- Body of a peristaltic pump that meters pesticide on a spraying drone. Rollers squeeze a soft tube against it.
- Datum: shaft axis, z = 0 on the mounting plate's outer face; the tube's ends leave toward −y.
- Gear motor behind the plate: 18 mm boss, four M3 button-head screws (heads 1.65 mm high) on a 28 mm circle at 45°, 1.2 N m peak.
- Three rollers, 16 mm in diameter and 15.6 long, run on a 16.5 mm radius, centred at z = 15.8, with 0.1 mm play. The rotor starts at z = 4.8 and ends at z = 26.8; its end plates reach 22 mm from the axis.
- Tube 9.6 outside, 6.4 bore; it flattens to about 16 mm wide. Squeeze its two walls by 15 to 20%.
- Tube ends at x = ±22.2, held at y = −38 by fittings with a 7.1 mm neck, 3.2 mm long between flanges.
- A cover closes the front with three screws at (0, 32) and (±32, −16). It keeps the tube in on that side.
- The next pump's axis is 72 mm away along x.
- 20,000 a year.

The squeeze sets the race. Where the tube runs, its radius is 27.0 mm: 27.0 − 16.5 − 8 leaves 2.5 mm, or 2.6 mm with the play. The tube's two walls measure 3.2 mm, so they are pressed by 18 to 19%.

A flattened tube also creeps sideways off the rollers. A ledge at z = 7.4, standing 3.5 mm in from the race, stops it at the back and leaves the cover to do the same in front. I core the ledge out from behind, so that it doesn't become a thick lump that sinks and spoils the race.

The body is glass-filled nylon, stiff enough to hold that gap and resistant to the spray, and injection moulded with its open side to the front. The 2.5 mm floor goes under the motor's own four screws. Two slots in the neck are open toward the cover, so the tube drops in with its fittings already on. Screw bosses reach x = ±35.7, just inside half the pitch.

The part in CadQuery (millimetres):

```python
"""Pump housing."""

import cadquery as cq

CLEAR = {3: 3.4, 4: 4.5, 5: 5.5}
PILOT = {2.9: 2.3, 4.2: 3.3}  # for thread-forming screws
RACE_R, PUMP_WALL, PUMP_DEEP, PUMP_NECK = 27, 2.5, 28, 38
TRACK_WIDE, TRACK_DEEP = 16.8, 3.5  # a ledge in the housing and a rim on the cover keep the flattened tube under the rollers
HOSE_D = 9.6
CARRIER_Z = 4.8
CARRIER_T = 3
CARRIER_GAP = 16
PUMP_SCREWS = [(0, 32), (32, -16), (-32, -16)]
GEAR_PCD = 28
GEAR_BOSS = 18
PORT_X, HOSE_Z = RACE_R - HOSE_D / 2, CARRIER_Z + CARRIER_T + CARRIER_GAP / 2


def pump_outline(grown, z=0):
    r, neck = RACE_R + grown, PUMP_NECK + grown
    return (
        cq.Workplane("XY", origin=(0, 0, z))
        .moveTo(-r, -neck)
        .lineTo(r, -neck)
        .lineTo(r, 0)
        .threePointArc((0, r), (-r, 0))
        .close()
    )


def pump_screws(d, z=0):
    return cq.Workplane("XY", origin=(0, 0, z)).pushPoints(PUMP_SCREWS).circle(d / 2)


port = (
    cq.Workplane("XZ", origin=(PORT_X, 1 - PUMP_NECK, 0))
    .polyline([(3.6, HOSE_Z - 3.6), (4, PUMP_DEEP + 1), (-4, PUMP_DEEP + 1), (-3.6, HOSE_Z - 3.6)])
    .close()
    .extrude(PUMP_WALL + 3)
)

ledge = HOSE_Z - TRACK_WIDE / 2
housing = (
    pump_outline(PUMP_WALL + 0.6)
    .extrude(PUMP_DEEP, taper=0.6)
    .union(pump_screws(7.4).extrude(PUMP_DEEP, taper=0.6))
    .cut(pump_outline(0.8).extrude(ledge - PUMP_WALL, taper=1))  # the ledge is cored out from behind
    .union(pump_outline(PUMP_WALL - TRACK_DEEP, ledge).extrude(-ledge, taper=1))
    .cut(pump_outline(0.15, PUMP_DEEP).extrude(ledge - PUMP_DEEP, taper=0.6))  # the race
    .cut(pump_outline(-TRACK_DEEP, ledge).extrude(PUMP_WALL - ledge, taper=1))
    .cut(port)
    .cut(port.mirror("YZ"))
    .cut(pump_screws(PILOT[2.9], PUMP_DEEP).extrude(-12, taper=0.5))
    .cut(pump_screws(3.6).extrude(12, taper=1))
    .cut(cq.Workplane("XY").circle((GEAR_BOSS + 0.2) / 2).extrude(PUMP_WALL))
    .cut(cq.Workplane("XY").polarArray(GEAR_PCD / 2, 45, 360, 4).circle(CLEAR[3] / 2).extrude(PUMP_WALL))
)

result = housing
```
